The right front shoulder of a patrol robot needs a housing for a headlamp and an ultrasonic sensor. With x to the right of the middle, y forward and z up from the floor, in mm, the lamp's axis runs forward through x = 205, z = 561. Its 44 mm body reaches 25 behind y = 493. The sensor's axis is at x = 159, z = 541; its body is 17.8 across, and its 22 mm rim seats 2 below the shoulder's surface. The shoulder is a curved 3 mm plastic shell with holes of 50 and 28 on these axes. At x = 205 it passes y = 529 at z = 520 and y = 498 at z = 580. The shell ends at x = 136.5, beside another panel. Lamp and sensor are set in sealant, and their leads leave at the back. Sun, rain and passing hands reach the housing, and 50 are wanted each year.

A curved plate with two deep cups would need a mould with cores. Fifty a year don't justify one, so it is printed, in ASA because that stands sun and rain. It is printed on the back of the lamp's cup, then filled and painted.

The plate follows the shoulder with 0.16 mm left for adhesive and stands 4 mm proud. It is 78 mm high, ends square at the shell's edge and round at x = 248, and so covers both holes with land to bond on.

The lamp's cup has walls of about 2.2 mm and a floor 25 mm behind y = 493, where the lamp's back rests, with a 30 mm hole for the lead. The sensor's cup stops its rim 2 mm under the surface. Both cups taper outside, so they lead into the shell's holes. Inside they widen toward the mouth, but the lower side of the lamp's cup falls by only 0.3 degrees and that of the sensor's by 1 degree. That is too little to drain them: some rain stays, and with the robot's nose up it stands against the lamp. The sealant keeps it from the lead holes, so it must close all round lamp and sensor.

Left plain, the edges would be sharp, down to about 55 degrees at the top of the lamp's mouth, and hands pass there. So the plate's outer edges and the lamp's mouth are rounded to 1 mm, and the plate's two corners at the shell's edge to 3 mm. The sensor's mouth is rounded to 0.5 mm only: at its top the wall stands about 1 mm above the rim's seat, and a rounding of 1 mm would need 1.6.

CAD program (CadQuery, mm):

```python
"""Right lamp pod."""

import math
import cadquery as cq

SIDES = (1, -1)  # right, left
AHEAD = (0, 1, 0)
SKIN = [  # height, half width, rear, front, sag of the sides, sag of the ends, corner blend
    (160, 338, -579, 579, 12, 42, 75),
    (300, 335, -571, 572, 13, 42, 76),
    (440, 329, -556, 561, 15, 41, 78),
    (520, 321, -538, 547, 17, 40, 80),
    (580, 311, -503, 517, 19, 39, 82),
    (628, 297, -449, 467, 22, 38, 82),
    (675, 280, -388, 406, 24, 35, 78),
    (718, 267, -351, 365, 26, 32, 72),
    (760, 259, -332, 344, 27, 30, 66),
    (800, 255, -321, 334, 27, 29, 62),
    (875, 248, -303, 325, 26, 27, 60),
    (950, 241, -285, 316, 25, 26, 60),
    (1020, 233, -261, 305, 24, 25, 60),
    (1072, 223, -232, 291, 22, 23, 60),
    (1108, 205, -192, 269, 20, 20, 60),
    (1131, 173, -132, 236, 16, 16, 55),
    (1143, 120, -52, 190, 11, 11, 44),
    (1147, 45, 35, 125, 4, 4, 20),
]
FAR = 1300
SHELL_X = 136.5
BAND_BOND = 0.16
POD_END, POD_Z, POD_H, POD_PROUD = 248, 561, 78, 4  # lamp pods on the front shoulders
POD_CORNER, POD_EDGE, SONAR_EDGE = 3, 1, 0.5  # rounded for passing hands: corners at the shell's edge; outer edges and lamp's mouth; sonar's mouth
LAMP_X = 205
LAMP_Y = 493
LAMP_D = 44
LAMP_TUBE = 49.6
POD_SONAR = (159, 541)
SONAR_D = 18
SONAR_RIM = 22
SONAR_SUNK = 2
SONAR_HOLE = 28


def drill(place, d, reach=12):
    """A hole through a place, along the line ahead."""
    return cq.Solid.makeCylinder(d / 2, 2 * reach, place - cq.Vector(0, reach, 0), cq.Vector(*AHEAD))


def turned(place, rear, front):
    """A tapered piece along the line ahead, from the diameter and distance of each end."""
    (d0, y0), (d1, y1) = rear, front
    return cq.Solid.makeCone(d0 / 2, d1 / 2, y1 - y0, place + cq.Vector(0, y0, 0), cq.Vector(*AHEAD))


STEPS = [math.hypot(b[0] - a[0], max(abs(v - u) for u, v in zip(a[1:4], b[1:4]))) for a, b in zip(SKIN, SKIN[1:])]
RATES = [[(v - u) / h for u, v in zip(a, b)] for a, b, h in zip(SKIN, SKIN[1:], STEPS)]
SLOPES = [RATES[0], *([(p * g + q * h) / (g + h) for p, q in zip(a, b)] for a, b, h, g in zip(RATES, RATES[1:], STEPS, STEPS[1:])), [0, *RATES[-1][1:]]]


def row(s):
    """The row of SKIN at s along the profile, on smooth curves through the given rows."""
    k = 0
    while k < len(STEPS) - 1 and s > STEPS[k]:
        s, k = s - STEPS[k], k + 1
    t, h = s / STEPS[k], STEPS[k]
    return [(1 + 2 * t) * (1 - t) ** 2 * a + t * (1 - t) ** 2 * h * p + t * t * (3 - 2 * t) * b + t * t * (t - 1) * h * q for a, b, p, q in zip(SKIN[k], SKIN[k + 1], SLOPES[k], SLOPES[k + 1])]


def plan(z, half, rear, front, side_sag, end_sag, blend):
    """A level outline as eight tangent conics (two ends, two sides, four corners), each by its three poles."""
    mid, long = (front + rear) / 2, (front - rear) / 2
    wide, deep = half - side_sag, long - end_sag
    x1, y2 = wide - blend, deep - blend
    drop, lean = end_sag * (x1 / wide) ** 2, side_sag * (y2 / deep) ** 2
    y1, x2, p, q = long - drop, half - lean, 2 * drop / x1, 2 * lean / y2
    x = (x2 - q * (y1 + p * x1 - y2)) / (1 - p * q)
    poles = [(-x1, -y1), (0, -long - drop), (x1, -y1), (x, p * (x - x1) - y1), (x2, -y2), (half + lean, 0), (x2, y2), (x, y1 - p * (x - x1))]
    ring = [(way * u, mid + way * v, z) for way in SIDES for u, v in poles]
    return [(ring[k], ring[k + 1], ring[(k + 2) % 16]) for k in range(0, 16, 2)]


def skin_point(s, conic, t, depth):
    def on(s, t):
        return cq.Vector(*((1 - t) ** 2 * a + 2 * t * (1 - t) * b + t * t * c for a, b, c in zip(*plan(*row(s))[conic])))

    return on(s, t) - (on(s, t + 0.001) - on(s, t - 0.001)).cross(on(s + 0.1, t) - on(s - 0.1, t)).normalized() * depth


def skin(depth=0, count=48):
    """The whole body as one solid, or what lies a given depth under its surface."""
    rings = []
    for i in range(count + 1):
        net = [[skin_point(sum(STEPS) * i / count, conic, t / 4, depth) for t in range(4)] for conic in range(8)]
        if i in (0, count):
            net = [[cq.Vector(p.x, p.y, SKIN[-1][0] - depth if i else SKIN[0][0] - depth / 4) for p in points] for points in net]
        rings.append(cq.Wire.assembleEdges([cq.Edge.makeSpline(net[k] + net[(k + 1) % 8][:1], parameters=[0, 1, 2, 3, 4]) for k in range(8)]))
    return cq.Solid.makeLoft(rings)


def on_skin(x, z):
    """Where a line ahead from inside meets the skin."""
    line = cq.Edge.makeLine(cq.Vector(x, 0, z), cq.Vector(x, FAR, z))
    return cq.Vector(x, max(v.Y for v in line.intersect(skin()).Vertices()), z)


def front_edges(part):
    """Edges round the plate's outer face and its mouths, without the seam where two patches of the skin meet."""
    edges = [e for f in part.faces("%BSPLINE").vals() if f.normalAt().y > 0 for e in f.Edges()]
    return [e for e in edges if sum(e.isSame(other) for other in edges) == 1]


def at_sonar(edge):
    middle = edge.positionAt(0.5)
    return math.hypot(middle.x - POD_SONAR[0], middle.z - POD_SONAR[1]) < SONAR_HOLE / 2


def make_right_pod():
    """The cups of lamp and sonar taper a little: outside they lead into the shell's holes, and inside they widen toward the mouth."""
    lamp = cq.Vector(LAMP_X, LAMP_Y, POD_Z)
    sonar = on_skin(*POD_SONAR) - cq.Vector(0, SONAR_SUNK, 0)
    part = (
        cq.Workplane("XZ")
        .moveTo(SHELL_X, POD_Z - POD_H / 2)
        .lineTo(POD_END - POD_H / 2, POD_Z - POD_H / 2)
        .threePointArc((POD_END, POD_Z), (POD_END - POD_H / 2, POD_Z + POD_H / 2))
        .lineTo(SHELL_X, POD_Z + POD_H / 2)
        .close()
        .extrude(-FAR)
        .edges("|Y and <X")
        .fillet(POD_CORNER)
        .cut(skin(-BAND_BOND))
        .union(turned(lamp, (LAMP_TUBE - 1, -28), (LAMP_TUBE, 60)))
        .union(turned(sonar, (SONAR_HOLE - 1, -10), (SONAR_HOLE - 0.4, 30)))
        .intersect(skin(-POD_PROUD))
        .cut(turned(lamp, (LAMP_D + 0.2, -25), (LAMP_D + 1.2, 70)))
        .cut(turned(sonar, (SONAR_RIM + 0.4, 0), (SONAR_RIM + 1.4, 30)))
        .cut(drill(lamp, 30, 40))
        .cut(drill(sonar, SONAR_D))
    )
    for sonar_mouth, radius in ((False, POD_EDGE), (True, SONAR_EDGE)):
        part = part.newObject([e for e in front_edges(part) if at_sonar(e) == sonar_mouth]).fillet(radius)
    return part


result = make_right_pod()
```
